Background: the rear running gear of a small warehouse vehicle rocks on a cross shaft. Each shaft end needs a support on the chassis floor. Datum: the shaft's axis, and the outer face of the last thrust washer.

Requirements:
- The shaft is 16 h7, ends 10 mm beyond the datum face, and has an M8 thread in its end.
- The washer, 29 mm in diameter, must be shut in by the support.
- The floor, 3 mm sheet, lies 44 mm below the axis. Fastening is from beneath.
- A chassis wall stands 22 mm outboard of the datum face.
- The support must be placed fore and aft by something better than screw clearance, so that the axle lies square.
- Loads from the shaft on the support: 600 N up, as the chassis floor hangs from the supports, and 240 N along the shaft.
- The support goes onto the shaft first, and is then lowered in with it.
- 200 pieces a year.

With 22 mm to the wall, the block can be 15 mm thick: the M8 button head adds 4.4 mm and still clears. It is cut from 40 × 15 mm 6061 flat bar, 60 mm long, so only the seat needs milling and the foot drilling.

The seat is a blind bore of 16.03 mm, 10 mm deep. The M8 screw pulls the shaft's end against its bottom, so block and shaft become one unit before they go in. The crown rises 16 mm above the axis and backs the washer's whole 14.5 mm radius.

Two M6 threads, 26 mm apart, take screws from beneath. If one block took all 240 N at 44 mm height, that is 10.6 Nm. On a lever of half the thickness it pulls about 700 N on each screw. The shaft's 600 N pulls the block up from the floor and adds 300 N to each: about 1000 N, which M6 holds easily. Between them, a 5 mm hole takes a dowel that places the block in the floor.

The part in CadQuery (millimetres):

```python
"""Pivot block. Screwed on an end of the pivot shaft, where it shuts in the thrust washer; its foot stands on the floor. z = 0 is its inner face, +x is up."""

import cadquery as cq

BOTH = (-1, 1)
THICK = 3
LEAD_IN = 0.5
CLEAR = {3: 3.4, 4: 4.5, 5: 5.5, 6: 6.6, 8: 9}
PITCH = {3: 0.5, 4: 0.7, 5: 0.8, 6: 1, 8: 1.25}
TAP_DRILL = {3: 2.5, 4: 3.3, 5: 4.2, 6: 5, 8: 6.8}
FLOOR_Z = 28
FLOOR_TOP = FLOOR_Z + THICK
WHEEL_D = 150
AXLE_Z = WHEEL_D / 2
PIVOT_D = 16
BLOCK_T = 15
BLOCK_W = 40
BLOCK_CROWN = 16
BLOCK_BORE_L = 10
BLOCK_SCREW_X = 13
BLOCK_THREAD = 15
BLOCK_FOOT = AXLE_Z - FLOOR_TOP
BLOCK_DOWEL_DEPTH = 11
HOUSING_FIT = 0.03
DOWEL_D = 5


def tapped(plane, spots, size, depth):
    """Blind threads, drilled three pitches deeper."""
    return plane.pushPoints(spots).cboreHole(TAP_DRILL[size], size, depth, depth + 3 * PITCH[size])


foot = (-BLOCK_FOOT, 0, BLOCK_T / 2)
post = (
    cq.Workplane("XY", origin=(-BLOCK_FOOT, 0, 0))
    .box(BLOCK_FOOT + BLOCK_CROWN, BLOCK_W, BLOCK_T, centered=(False, True, False))
    .faces("<Z").workplane(origin=(0, 0, 0))
    .cboreHole(CLEAR[8], PIVOT_D + HOUSING_FIT, BLOCK_BORE_L)
    .faces("<Z").edges("%CIRCLE").chamfer(LEAD_IN)
)
post = tapped(post.faces("<X").workplane(origin=foot), [(s * BLOCK_SCREW_X, 0) for s in BOTH], 6, BLOCK_THREAD)
post = post.faces("<X").workplane(origin=foot).hole(DOWEL_D, BLOCK_DOWEL_DEPTH)

result = post
```
